When a child holds a walking toy's legs, its drive must slip and then catch again. This is the half of the slipping pair that turns with the shaft. Distances run along the shaft from the middle of the mating gear.
- Shaft: steel hexagon, 3 mm across flats. A retaining clip takes the thrust at 9.3 mm.
- Gear: nylon, loose on the shaft, with its face at 2 mm. Six radial ridges stand on that face, from radius 3.6 to 5.5, 2.6 wide at the root, 0.6 high, with flanks at 30° to the face.
- A spring presses the gear this way with 11.5 N, and with 13 N when it has ridden up.
- Must carry 0.044 N·m and slip before 0.076 N·m; greased.
- 30,000 a year.

The flanks must do the work, not the faces. The hub has six grooves of the same width and slope as the ridges, but its face stands 0.1 back from the gear's and the grooves end 0.1 beyond the crests. The ridges therefore wedge on their flanks before anything else touches.

At 13 N and a mean radius of 4.55 mm, 30° flanks alone give 13 x 4.55 x tan 30° = 34 N·mm. Friction adds the rest; I expect 0.052 to 0.062 N·m, to be tested with the grease.

The plate is 11.2 across and 1.9 thick, with 1.3 left under the grooves, which run out at the rim. Behind it a 6 mm sleeve reaches back to the clip and gives the hexagon 7.2 mm of length to drive on. The hexagon is 3.04, so it slides on by hand. Moulded acetal runs on the nylon ridges, and the gate sits on the rim between two grooves.

The part in build123d (millimetres):

```python
"""Clutch hub."""

from functools import cache
from math import radians, tan
from build123d import *

SHAFT_GRIP = 0.04  # added to the hexagon here, as clearance, so that the hub slides on
PLAY = 0.2  # on the plate's diameter, and at the ridges' inner ends
LEAD_IN = 0.3
ROUND_DRAFT = 1
OUTPUT_FACE = 4
HEXAGON = 3
OUTPUT_HUB = 6
DOGS, DOG_INNER, DOG_OUTER, DOG_BASE, DOG_HEIGHT, DOG_FLANK, DOG_PLATE = 6, 3.6, 5.5, 2.6, 0.6, 30, 1.9
CLIP_Z = 9.3
MIN_Z = (Align.CENTER, Align.CENTER, Align.MIN)


def post(d, z0, z1, taper=ROUND_DRAFT, at=((0, 0),), mode=Mode.ADD):
    """Round posts or cored holes, d across at z0, that narrow toward z1 (widen, with a negative taper)."""
    radii = [d / 2, d / 2 - abs(z1 - z0) * tan(radians(taper))][:: 1 if z1 > z0 else -1]
    with Locations(*[(x, y, min(z0, z1)) for x, y in at]):
        Cone(*radii, abs(z1 - z0), align=MIN_Z, mode=mode)


def lead_in(section, size, z, inward):
    """Chamfers the mouth at z of a hole of section(size); inward is 1 or -1 along z."""
    loft([Pos(Z=z) * section(size + 2 * LEAD_IN), Pos(Z=z + inward * LEAD_IN) * section(size)], ruled=True, mode=Mode.SUBTRACT)


def hex_section(across):
    with BuildSketch(mode=Mode.PRIVATE) as section:
        RegularPolygon(across / 2, 6, major_radius=False)
    return section.sketch


def dogs(inner, outer, height):
    """The clutch's ridges, standing on the output gear's -z face."""
    with BuildPart(mode=Mode.PRIVATE) as ridge:
        with BuildSketch(Plane.YZ.offset(inner)):
            with Locations((0, -OUTPUT_FACE / 2)):
                Trapezoid(DOG_BASE, height, DOG_FLANK, rotation=180, align=(Align.CENTER, Align.MIN))
        extrude(amount=outer - inner)
    with BuildPart(mode=Mode.PRIVATE) as ridges:
        with PolarLocations(0, DOGS):
            add(ridge.part)
    return ridges.part


@cache
def make_clutch_hub():
    """Keyed on the hexagon; its grooves take the gear's ridges on their flanks, before the faces meet."""
    top = -OUTPUT_FACE / 2 - 0.1
    with BuildPart() as hub:
        post(2 * DOG_OUTER + PLAY, top - DOG_PLATE, top)
        post(OUTPUT_HUB, -CLIP_Z, top - DOG_PLATE, -ROUND_DRAFT)
        add(dogs(DOG_INNER - PLAY, DOG_OUTER + 1, DOG_HEIGHT + 0.1), mode=Mode.SUBTRACT)
        extrude(hex_section(HEXAGON + SHAFT_GRIP), -CLIP_Z, mode=Mode.SUBTRACT)
        lead_in(hex_section, HEXAGON + SHAFT_GRIP, -CLIP_Z, 1)
    return hub.part


result = make_clutch_hub()
```
